A robot kit joins 1.6 mm plates at 135° with a clip of two halves and one screw; the half wanted here lies in the hollow of the bend. The datum is the line where the plates' middle planes meet. On each plate a pair of 2.2 mm holes, 8 mm apart, lies 5.3 mm from that line, and the plate ends 3 mm nearer to it. An M3 screw comes through from outside along the bisector, and its end stands 6.8 mm inside the line. It is tightened to 0.15 N m many times over. At the root of a blocked gripper arm's lever, the joint must bear 12 N at 51 mm. The kits use 150,000 a year.

The half has to locate both plates and hold a thread that outlasts many rebuilds. It is moulded in polycarbonate, with a bore for a brass M3 insert, 4 mm wide and 4 mm deep.

The insert needs more depth than the 2.5 mm leaf offers, so a dome rises to 6.5 mm above the datum. It is 7 mm wide near its top, which leaves 1.5 mm round the insert, and it spreads toward its foot.

Four pegs of 2 mm diameter and 1.3 mm length enter the plates' holes. They stand square on slanting legs and would lock in a mould that opens along the screw. One flank of each is therefore cut parallel to the screw, so the pegs leave both mould and plates that way.

The lever's load makes 12 × 51 = 610 N mm. If this half took it alone, without the dome's help, 11.5 mm of width at 2.6 mm thickness would see 47 MPa, below polycarbonate's yield of about 60.

CAD program (CadQuery, mm):

```python
"""Obtuse nut leaf."""

from math import cos, radians, sin
import cadquery as cq

MODULE = 16
GRID = MODULE / 2
PLATE_T = 1.6
PLATE_EDGE = 3  # from the outer holes to the edge
M3_CLEAR = 3.2
BEND, REACH, INNER, DOME, FOOT = 45, 5.3, 8, 6.5, 5.3
CLIP_W = 15.5
LEAF_T = 2.5
LEAF_LAP = 3.2  # beyond the pegs
LEAF_CORNER, LEAF_ROUND = 2.5, 0.9
PEG_D, PEG_H = 2, 1.3
DOME_R, DOME_ROUND = 3.5, 1.2
INSERT_D = 4
INSERT_L = 4

HALF_T = PLATE_T / 2
PEGS = (-GRID / 2, GRID / 2)

half = radians(BEND / 2)


def on_leg(along, off, side=1):
    """(y, z) of a point `along` a leg from the corner and `off` its middle plane, toward the hollow side."""
    return side * (along * cos(half) - off * sin(half)), along * sin(half) + off * cos(half)


def leaf_body():
    """A leaf with round corners and edges, on the hollow side of the bend."""
    end, gap = REACH + LEAF_LAP, REACH - PLATE_EDGE
    near, far = HALF_T, HALF_T + LEAF_T
    points = [
        on_leg(end, far, -1),
        on_leg(end, near, -1),
        on_leg(gap, near, -1),
        on_leg(gap, near),
        on_leg(end, near),
        on_leg(end, far),
        (0, far / cos(half)),
    ]

    def on_rim(edge):
        c = edge.Center()
        on_top = c.z * cos(half) - abs(c.y) * sin(half) > far - 0.1
        return on_top and (abs(c.x) > 1 or abs(c.y) > 5)

    return (
        cq.Workplane("YZ")
        .polyline(points)
        .close()
        .extrude(CLIP_W / 2, both=True)
        .edges(cq.selectors.NearestToPointSelector((0, 0, far / cos(half))))
        .fillet(INNER)
        .edges("%LINE")
        .filter(lambda e: abs(e.Length() - LEAF_T) < 1e-4)
        .fillet(LEAF_CORNER)
        .edges()
        .filter(on_rim)
        .fillet(LEAF_ROUND)
    )


def peg(side):
    """Stands square on its leg; one flank follows the screw, so that it leaves mould and plate that way."""
    foot = cq.Plane(
        origin=(0, *on_leg(REACH, HALF_T, side)),
        xDir=(1, 0, 0),
        normal=(0, *on_leg(0, -1, side)),
    )
    root = cq.Workplane(foot).circle(PEG_D / 2)
    along_screw = cq.Solid.extrudeLinear(root.val(), [], cq.Vector(0, 0, -2 * PEG_H))
    return root.extrude(PEG_H).intersect(cq.Workplane(obj=along_screw))


valley = (HALF_T + LEAF_T + INNER) / cos(half) - INNER
body = leaf_body()
knob = (
    cq.Workplane("XZ")
    .polyline([(0, valley - 0.2), (FOOT, valley - 0.2), (DOME_R, DOME), (0, DOME)])
    .close()
    .revolve(360, (0, 0, 0), (0, 1, 0))
    .edges(">Z")
    .fillet(DOME_ROUND)
)
skins = [part.shells().val() for part in (body, knob)]


def on_both(edge):
    middle = cq.Vertex.makeVertex(*edge.positionAt(0.5).toTuple())
    return all(skin.distance(middle) < 1e-3 for skin in skins)


leaf = body.union(knob).edges().filter(on_both).fillet(DOME_ROUND)
for x in PEGS:
    for side in (-1, 1):
        leaf = leaf.union(peg(side).translate((x, 0, 0)))

result = leaf.faces(">Z").workplane(origin=(0, 0, DOME)).cboreHole(M3_CLEAR, INSERT_D, INSERT_L)
```
